- Where it works: round the hinged lid of a robot vacuum's dust chamber, on the clean side of the filter.
- The chamber's opening is 66.5 × 117 mm, with corners of about 3 mm radius.
- Under the lid a rib, 2 mm deep, runs 2 mm inside the rear and side walls. Measured from the rear wall, it ends at 56.3 mm.
- The hinge axis lies at 60.9 mm. Its two knuckles, 3.6 mm wide, take up the outer 16 mm at each side.
- Up to 4,000 Pa of suction inside.
- The lid has no catch, yet must stay shut when the container is carried. It is opened by a fingernail after every few runs.
- Fine dust; 60,000 a year.

Since the lid has no catch, the seal has to do two jobs: close the gap and hold the lid by friction. It therefore presses sideways on the chamber's walls, not down on a ledge.

It is a flat ring of foam, 2 mm thick like the rib is deep, stuck under the lid. Along the rear and sides it is 2.9 mm wide in a gap of 2 mm, so it is squeezed by about a third. That closes the moulded walls' tolerance and still lets a fingernail lift the lid.

At the hinge, where the rib ends, the ring widens to a strip about 11 mm across, which covers the open edge up to the front wall. Two notches leave room for the knuckles.

A steel-rule die cuts the outline, opening and notches in one stroke from sheet, so the odd shape costs nothing extra.

The part in OpenSCAD (millimetres):

```openscad
// Lid seal.
//
// Squeezed by a third against the chamber's walls, it also holds the lid shut.
//
// The chamber's rear wall lies at x = -128, with the hinge toward +x, and y = 0 is the
// lid's middle. The face at z = 2 is stuck to the lid.

$fn = 96;

WALL = 2;
BIN_FRONT_X = -59.5;
DUST_X = -128;
DUST_Y = 58.5;
SEAL_INSET = 2;
SEAL_W = 2.9;
LID_HINGE = [-67.1, 67.1];
LID_PIN = 3.6;
LID_KNUCKLE = 16;
LID_NECK = 4.6;

module rect(x0, x1, y0, y1) {
    translate([x0, y0])
        square([x1 - x0, y1 - y0]);
}

// A profile and its image on the robot's other side.
module both() {
    children();
    mirror([0, 1]) children();
}

module filter_plan(inset) {
    r = max(3.2 - inset, 1);
    offset(r = r)
        offset(delta = -r)
            rect(DUST_X + inset, BIN_FRONT_X - WALL - inset, -DUST_Y + inset, DUST_Y - inset);
}

module lid_seal() {
    x = LID_HINGE[0];
    linear_extrude(2)
        difference() {
            filter_plan(SEAL_INSET - SEAL_W);
            intersection() {
                filter_plan(SEAL_INSET);
                rect(-170, x - LID_NECK, -70, 70);
            }
            both()
                rect(x - LID_PIN / 2, x + LID_PIN / 2, DUST_Y - LID_KNUCKLE, 70);
        }
}

lid_seal();
```
